The middle of a 40 x 20 mm steering servo joins two covers 22.8 mm apart, held by M1.6 screws at ±8.25 mm across and ±18.25 mm along. With y from the body's centre and heights from the upper joint, it holds:

- a 17 mm motor at y -9.75, face at -5.1, with its pinion above, a 4 mm pilot and two M1.6 screws at ±5.8 mm across
- a 6 mm bush at y -10.45, from +0.3 to +2.2
- a 2.98 mm gear pin at y -1.25, foot at -5, loaded with 400 N
- a 13 x 4 mm bearing at y 10, foot at -7.2, loaded with 470 N
- a potentiometer below that, face at -8.7, with a 5 mm pilot and two M1.6 screws at ±6.2 mm across and y 4.2
- the lead's grommet, in a 6.2 x 3 mm slot through the end wall at y 20, centred at -18.6

A 15.4 mm gear, 1 mm thick, turns on the pin with its underside at -2.7 and meshes with the motor. The upper cover fits over a round-ended rim and the lower one enters with a lip 1.2 mm high, both 37.6 x 17.6 mm and each sealed by a 0.6 mm O-ring. The part sheds 3.3 W, meets splashes, must show a purple that cannot chip, should weigh under 25 g, and is needed 30,000 times a year.

The purple decides the material. Anodising cannot chip like paint, and it colours wrought aluminium evenly where a silicon-rich die casting turns dull. So the part is sawn from extruded 6061-T6 bar, milled and anodised, and the seats for all gear axes are cut in one holding.

The gear deck lies 2.9 mm below the joint. Over the motor it is 2.2 mm thick, which gives the pin 2.1 mm of seat. The bush has to stand above the motor pinion, so a round hood 7.6 mm across rises from the deck to carry it, with a slot 1.5 mm high that lets the gear in.

The motor's cradle is 17.1 mm across, a gap of 0.05 mm a side for heat to cross. Five grooves, 1.5 mm wide, add cooling surface round it and leave at least 1.2 mm of wall. They cross the screw holes at that end, but leave at least 4.4 mm of unbroken thread at each joint.

CAD program (CadQuery, mm):

```python
"""Middle case.

z = 0 is its underside, and the upper joint lies at z = CASE_H.
BAND_H and LEAD_Z count from the underside, the other places in height from the upper joint.
"""

import math
import cadquery as cq

WIDTH = 20
LENGTH = 40  # standard servo body
CORNER_R = 1.5
CASE_H = 22.8
WALL = 1.2
LEAD_IN = 0.3
ROOM_R = WIDTH / 2 - WALL  # the round-ended room of the top cover, and the rim and lip that carry the seals
SEAL_STEP_R = 9.55
SEAL_STEP_H = 0.45
SCREW_D = 1.6
SCREW_CORE = 1.25
SCREW_CLEAR = 1.7
SCREW_X, SCREW_Y = 8.25, 18.25
UPPER_TAPPED = 7.6
UPPER_DRILLED = 8.3
LOWER_TAPPED = 5.2
LOWER_DRILLED = 7.7
# Module and teeth of each gear
MOTOR_PINION, FIRST_WHEEL = (0.2, 9), (0.2, 76)
FIRST_PINION, SECOND_WHEEL = (0.3, 14), (0.3, 47)
SECOND_PINION, THIRD_WHEEL = (0.4, 9), (0.4, 37)
THIRD_PINION, OUTPUT_WHEEL = (0.5, 12), (0.5, 33)
MESHES = [(MOTOR_PINION, FIRST_WHEEL), (FIRST_PINION, SECOND_WHEEL), (SECOND_PINION, THIRD_WHEEL), (THIRD_PINION, OUTPUT_WHEEL)]
CENTRES = [module * (pinion_teeth + wheel_teeth) / 2 for (module, pinion_teeth), (_, wheel_teeth) in MESHES]
OUTPUT_Y = 10
CENTRE_Y = OUTPUT_Y - CENTRES[3]
REAR_Y = CENTRE_Y - CENTRES[2]
MOTOR_Y = CENTRE_Y - CENTRES[0]
DECK_TOP = -2.9
CENTRE_BORE, REAR_BUSH_D = 3, 6
RUNNING_PLAY, PIN_PRESS, SMALL_CHAMFER = 0.02, 0.02, 0.15
PIN_D = CENTRE_BORE - RUNNING_PLAY
BUSH_PRESS = 0.08
BUSH_LEAD_IN = 0.2
HOOD_BUSH_Z = 0.3
LOWER_BEARING = (5, 13, 4)
LOWER_BEARING_Z = -7.2
LOWER_SEAT_D = LOWER_BEARING[1] - 0.01
BAND_H, GROOVE_W, GROOVE_PITCH, GROOVES = 4.5, 1.5, 3.1, 5
GROOVE_R, GROOVE_Y = 10.2, -9.3  # the floor is one arc
CRADLE_D = 17.1
BAY_R, BAY_Y, BAY_CORNER_R = 8.5, (0, 17.5), 3
REBATE_R, REBATE_H = ROOM_R + 0.05, 1.5  # takes the bottom cover's lip
LEAD_Z, LEAD_SLOT = 4.2, (6.2, 3)
MOTOR_Z, POT_Z = -5.1, -8.7  # the deck's underside in the cradle and in the bay
POCKET_R, RIM_TOP, LOW_RIM_TOP, RIM_END_Y = 8.05, 2.1, 0.5, 5  # the rim is low under the output wheel
HOOD_R, HOOD_SLOT_D, HOOD_SLOT_H = 3.8, 16, 1.5
PIN_HOLE_Z, RELIEF_D, RELIEF_H = -6.2, 10, 0.3
SPOT_FACE_D, SPOT_FACE_H = 3.5, 0.4
MOTOR_PILOT_D = 4
MOTOR_SCREW_X = 5.8
POT_PILOT_D = 5
POT_SCREWS = [(x, -5.8) for x in (-6.2, 6.2)]
CORNERS = [(x, y) for y in (-SCREW_Y, SCREW_Y) for x in (-SCREW_X, SCREW_X)]


def level(z, y=0):
    return cq.Workplane("XY", origin=(0, y, z))


def track(radius, z=0):
    """The round-ended outline that rim, gear pocket, bay and rebate share."""
    return level(z).slot2D(2 * OUTPUT_Y + 2 * radius, 2 * radius, 90)


def bay(height):
    """The electronics bay, behind the web of the motor's cradle."""
    span = level(0, BAY_Y[0]).box(WIDTH, BAY_Y[1] - BAY_Y[0], height, centered=(True, False, False))
    room = track(BAY_R).extrude(height).intersect(span)
    return room.edges("|Z").edges("<Y or >Y").fillet(BAY_CORNER_R)


deck_top = CASE_H + DECK_TOP
case = level(0).box(WIDTH, LENGTH, CASE_H, centered=(True, True, False)).edges("|Z").fillet(CORNER_R)

# Rim that locates the top cover and carries its seal
rim = track(ROOM_R, CASE_H).extrude(RIM_TOP).faces(">Z").edges().chamfer(LEAD_IN)
case = case.union(rim)
case = case.cut(level(CASE_H + LOW_RIM_TOP, RIM_END_Y).box(WIDTH, LENGTH, RIM_TOP, centered=(True, False, False)))

# Gear pocket round the hood that covers the motor's pinion; the first wheel reaches in through a slot
case = case.cut(track(POCKET_R, deck_top).moveTo(0, REAR_Y).circle(HOOD_R).extrude(RIM_TOP - DECK_TOP))
case = case.cut(level(deck_top, CENTRE_Y).circle(HOOD_SLOT_D / 2).extrude(HOOD_SLOT_H))

# Seats of the rear bush, the centre pin and the lower bearing, each with its lead-in
seats = [(REAR_Y, REAR_BUSH_D - BUSH_PRESS, RIM_TOP, HOOD_BUSH_Z, BUSH_LEAD_IN),
         (CENTRE_Y, PIN_D - PIN_PRESS, DECK_TOP, PIN_HOLE_Z, SMALL_CHAMFER),
         (OUTPUT_Y, LOWER_SEAT_D, DECK_TOP, LOWER_BEARING_Z, LEAD_IN)]
for y, diameter, top, bottom, lead_in in seats:
    seat = (
        cq.Workplane("XZ", origin=(0, y, CASE_H))
        .polyline([(0, top), (diameter / 2 + lead_in, top), (diameter / 2, top - lead_in), (diameter / 2, bottom), (0, bottom)])
        .close()
        .revolve(360, (0, 0, 0), (0, 1, 0))
    )
    case = case.cut(seat)
case = case.cut(level(CASE_H + LOWER_BEARING_Z, OUTPUT_Y).circle(RELIEF_D / 2).extrude(-RELIEF_H))

# Cradle with the motor's pilot and screw holes
case = case.cut(level(0, MOTOR_Y).circle(CRADLE_D / 2).extrude(CASE_H + MOTOR_Z))
case = case.cut(level(0, MOTOR_Y).circle(MOTOR_PILOT_D / 2).extrude(CASE_H + HOOD_BUSH_Z))
motor_screws = level(deck_top, MOTOR_Y).pushPoints([(-MOTOR_SCREW_X, 0), (MOTOR_SCREW_X, 0)])
case = case.cut(motor_screws.circle(SCREW_CLEAR / 2).extrude(MOTOR_Z - DECK_TOP))
case = case.cut(motor_screws.circle(SPOT_FACE_D / 2).extrude(-SPOT_FACE_H))

# Bay with the potentiometer's pilot and tapped holes
case = case.cut(bay(CASE_H + POT_Z))
case = case.cut(level(CASE_H + POT_Z, OUTPUT_Y).circle(POT_PILOT_D / 2).extrude(DECK_TOP - POT_Z))
case = case.cut(level(CASE_H + POT_Z, OUTPUT_Y).pushPoints(POT_SCREWS).circle(SCREW_D / 2).extrude(DECK_TOP - POT_Z))

# Rebate for the bottom cover's lip, with a step for its seal
case = case.cut(track(REBATE_R).extrude(REBATE_H))
case = case.cut(track(SEAL_STEP_R).extrude(SEAL_STEP_H))

# Tapped corner holes from both ends
point = SCREW_CORE / 2 / math.tan(math.radians(70))
ends = [(CASE_H, -1, UPPER_TAPPED, UPPER_DRILLED), (0, 1, LOWER_TAPPED, LOWER_DRILLED)]
for face, way, tapped, drilled in ends:
    profile = [(0, 0), (SCREW_D / 2, 0), (SCREW_D / 2, way * tapped), (SCREW_CORE / 2, way * tapped),
               (SCREW_CORE / 2, way * drilled), (0, way * (drilled + point))]
    hole = cq.Workplane("XZ").polyline(profile).close().revolve(360, (0, 0, 0), (0, 1, 0))
    for x, y in CORNERS:
        case = case.cut(hole.translate((x, y, face)))

# Cooling grooves round the motor
groove = (
    level(BAND_H, GROOVE_Y - WIDTH / 2)
    .box(2 * WIDTH, WIDTH, GROOVE_W, centered=(True, True, False))
    .cut(level(BAND_H, GROOVE_Y).circle(GROOVE_R).extrude(GROOVE_W))
)
for k in range(GROOVES):
    case = case.cut(groove.translate((0, 0, k * GROOVE_PITCH)))

# Slot for the lead's grommet
case = case.cut(cq.Workplane("XZ", origin=(0, LENGTH / 2, LEAD_Z)).slot2D(*LEAD_SLOT).extrude(LENGTH / 2 - BAY_Y[1]))

result = case
```
